The motor housing of a spraying drone ends in a half-round trough under the arm's tube. This part closes the clamp from above. Datum: the tube's axis, with lengths from the clamp's inboard end.

- Tube: 40 mm outside, 1.5 mm wall, lying in the clamp's full 58 mm apart from 1 mm at the outboard end.
- Trough: 62 mm wide; its flat ears stop 0.5 mm below the axis. At 58 mm it ends against the housing's wall, which rises to 5 mm above the axis.
- Tapped M4 holes in the ears: 26.5 mm either side of the axis, at 10.5 and 42.5 mm. The screws are tightened to 1.2 N m, about 1.5 kN each.
- Full thrust of 147 N, 49.5 mm beyond the tube's end, adds about 230 N upward on this part.
- The tube must be gripped before the ears meet.
- Rain and chemicals. Four per aircraft, 480 a year.

The screws' own pull, not the thrust, sizes this part. Its section is the same from end to end, so I have it extruded in 6063-T6, saw it to 57.5 mm and drill four 4.5 mm holes. That wastes far less work than milling 480 arches a year. The outboard end stops 0.5 mm short of the housing's wall. A 58 mm cap would have no room there: the screw holes give 0.25 mm, so one sawn 0.3 mm long could catch on the wall and not close. The tube stops at 57 mm, so no grip is lost.

The arch is 2.5 mm thick over a 20 mm radius. The ears are 5 mm thick and 62 mm across, to match the trough. Each screw pulls 1.5 kN about 4.7 mm outside the arch. Spread over half the length, that bends the ear's root by 7 N m on 120 mm³, or 58 MPa, which 6063-T6 carries easily. The thinner arch leans on the tube, and its stress is to be tested on a tightened clamp.

The ears' undersides lie 0.5 mm above the tube's axis. With the trough's 0.5 mm there is 1 mm between the halves, so the screws close on the tube. The inner corners between ear and arch are rounded by 0.5 mm.

CAD program (OpenSCAD, mm):

```openscad
// Pod cap. Lying along z as it comes off the saw; the screws enter from +y.

$fn = 192;

SIDES = [-1, 1];
CLEAR_4 = 4.5;
TUBE_D = 40;
NECK_X = [-106.5, -48.5];
NECK_W = 62;
NECK_R = 22.5;
CAP_EAR_T = 5;
CAP_BLEND = 0.5;
NECK_GAP = 0.5;
CAP_END_ROOM = 0.5;  // to the housing's wall, so that a cap sawn a little long still closes
NECK_SCREWS = [for (x = [-96, -64], sy = SIDES) [x, sy * 26.5]];  // tightened to 1.2 N m

// Half of the clamp on the arm's end, opening toward -y.
module clamp_section(ear, blend) {
    difference() {
        offset(r = -blend) offset(delta = blend) {
            circle(NECK_R);
            translate([-NECK_W / 2, NECK_GAP])
                square([NECK_W, ear]);
        }
        translate([-NECK_W, NECK_GAP - 2 * NECK_R])
            square([2 * NECK_W, 2 * NECK_R]);
        circle(d = TUBE_D);
    }
}

module cap() {
    difference() {
        linear_extrude(NECK_X[1] - NECK_X[0] - CAP_END_ROOM)
            clamp_section(CAP_EAR_T, CAP_BLEND);
        for (s = NECK_SCREWS)
            translate([s[1], 0, s[0] - NECK_X[0]])
                rotate([-90, 0, 0])
                    cylinder(d = CLEAR_4, h = 20, center = true);
    }
}

cap();
```
